The lift screw of a wafer pod opener runs in ball bearings at both ends. A cap closes each bearing block from below, and one design must suit both ends.

- Bearings: size 608, 22 mm outside. The cap may touch the outer ring only.
- Lower end: the bearings stand 0.2 mm proud of the block and must be clamped. A lock nut, 17.3 mm across its rounded corners, turns inside the cap. The coupling begins 14.8 mm below the bearing's face.
- Upper end: the bearing floats with 0.5 mm of end play each way and only has to be kept in. The 12 mm screw passes through the cap.
- Blocks: aluminium, with end faces 68 mm wide and 38 mm deep. The bearing's axis is midway across, 17 mm from the back edge.
- Load: up to 540 N of thrust, away from the block.
- Cleanroom grease, 5 to 30 °C.
- 600 a year for 150 twin openers.

The hole decides whether one cap can serve both ends. At 18 mm it clears the turning lock nut by 0.3 mm all round and the 12 mm screw by 3 mm. It still leaves a land 2 mm wide on the 22 mm outer ring.

The cap is a flat plate, 36 × 32 × 4 mm. At the lower end it rests on the proud bearing and not on the block, so the screws' whole pull goes into the rings. At the upper end it lies on the block, and the bearing keeps its end play.

Four M3 × 10 screws, 26 × 22 mm apart, stand outside the bearing seat. At 540 N each carries 135 N, or 27 MPa on its 5 mm² of thread section. With their heads the cap takes 7 of the 14.8 mm down to the coupling.

The plate is too weak for the usual 1 N m on an M3: at the lower end the screws would bend it over the rings for good. They are tightened to 0.3 N m at both ends, which the model notes for the assembly drawing. That gives about 500 N a screw, or 2 kN against the 540 N of thrust. Beside the hole, where two strips 7 mm wide are left, it bends the plate to about 170 MPa, and 6061-T6 yields at 276 MPa. For 1 N m the same sum gives about 570 MPa.

It is milled from 6061-T6, starting with the face that bears on the ring, then faced to thickness and anodised.

The model, in build123d:

```python
"""Bearing cap."""

from typing import NamedTuple
from build123d import *

UP = (0, 0, 1)
DOWN = (0, 0, -1)
ORIGIN, SIDES, CUT = (0, 0, 0), (-1, 1), Mode.SUBTRACT
BEARING_SHOULDER = 18
BEARING_CAP = (36, 32, 4)
BEARING_CAP_T, BEARING_NIP = 4, 0.2  # the fixed pair stands proud of its block, so that the cap clamps it
CLEARANCE = {2: 2.4, 3: 3.4, 4: 4.5, 5: 5.5, 6: 6.6, 8: 9}
COUNTERBORE = {2: 4.2, 3: 6, 4: 8, 5: 9.5, 6: 11, 8: 14}
COUNTERSINK = 2.24  # ISO 10642: the head across, in diameters


class Screws(NamedTuple):
    """A pattern of like screws: where their heads bear, the way they point, the length that they pass freely, and how deep the heads are sunk."""
    kind: str
    d: float
    length: float
    seats: list
    way: tuple
    grip: float
    sunk: float = 0

    def at(self, *places):
        """The pattern at each of these places, which are all turned alike."""
        way = (places[0] * Pos(self.way)).position - places[0].position
        return self._replace(seats=[tuple((p * Pos(s)).position) for p in places for s in self.seats], way=tuple(way))

    def seen_from(self, place):
        return self.at(place.inverse())

    def mouths(self):
        return [Vector(s) + Vector(self.way) * self.grip for s in self.seats]


def facing(at, way, across=None):
    """A place at a point, its z along way."""
    return Plane(origin=at, x_dir=across, z_dir=way).location


# Tightened to 0.3 N m only: at the lower end the cap bears on the rings, inside its screws, and more would bend it
BEARING_CAP_SCREWS = Screws("Cap", 3, 10, [(sx * 13, sy * 11, -BEARING_CAP_T) for sx in SIDES for sy in SIDES], UP, BEARING_CAP_T + BEARING_NIP)


def rounds(d, length, points=(ORIGIN,), way=UP, mode=Mode.ADD):
    with Locations(*[facing(p, way) for p in points]):
        Cylinder(d / 2, length, align=(Align.CENTER, Align.CENTER, Align.MIN), mode=mode)


def drill(d, depth, points=(ORIGIN,), way=UP):
    rounds(d, depth, points, way, CUT)


def countersink(d, depth, points, way):
    with Locations(*[facing(p, way) for p in points]):
        Cone(d / 2 + depth, d / 2, depth, align=(Align.CENTER, Align.CENTER, Align.MIN), mode=CUT)


def panel(w, h, r, *centres):
    """A sketch of round-cornered rectangles."""
    with BuildSketch() as sketch:
        with Locations(*centres or [(0, 0)]):
            RectangleRounded(w, h, r)
    return sketch.sketch


def along_z(sketch, z0, z1, mode=Mode.ADD):
    """Extrudes a sketch in (x, y)."""
    extrude(Plane.XY.offset(min(z0, z1)) * sketch, abs(z1 - z0), dir=UP, mode=mode)


def clear(screws):
    """Clearance holes, with their counterbores or countersinks."""
    drill(CLEARANCE[screws.d], screws.grip, screws.seats, screws.way)
    if screws.sunk:
        drill(COUNTERBORE[screws.d], screws.sunk, screws.seats, -Vector(screws.way))
    if screws.kind == "Countersunk":
        countersink(screws.d, (COUNTERSINK - 1) * screws.d / 2, screws.seats, screws.way)


with BuildPart() as part:
    along_z(panel(*BEARING_CAP), -BEARING_CAP_T, 0)
    drill(BEARING_SHOULDER, BEARING_CAP_T, way=DOWN)
    clear(BEARING_CAP_SCREWS)

result = part.part
```
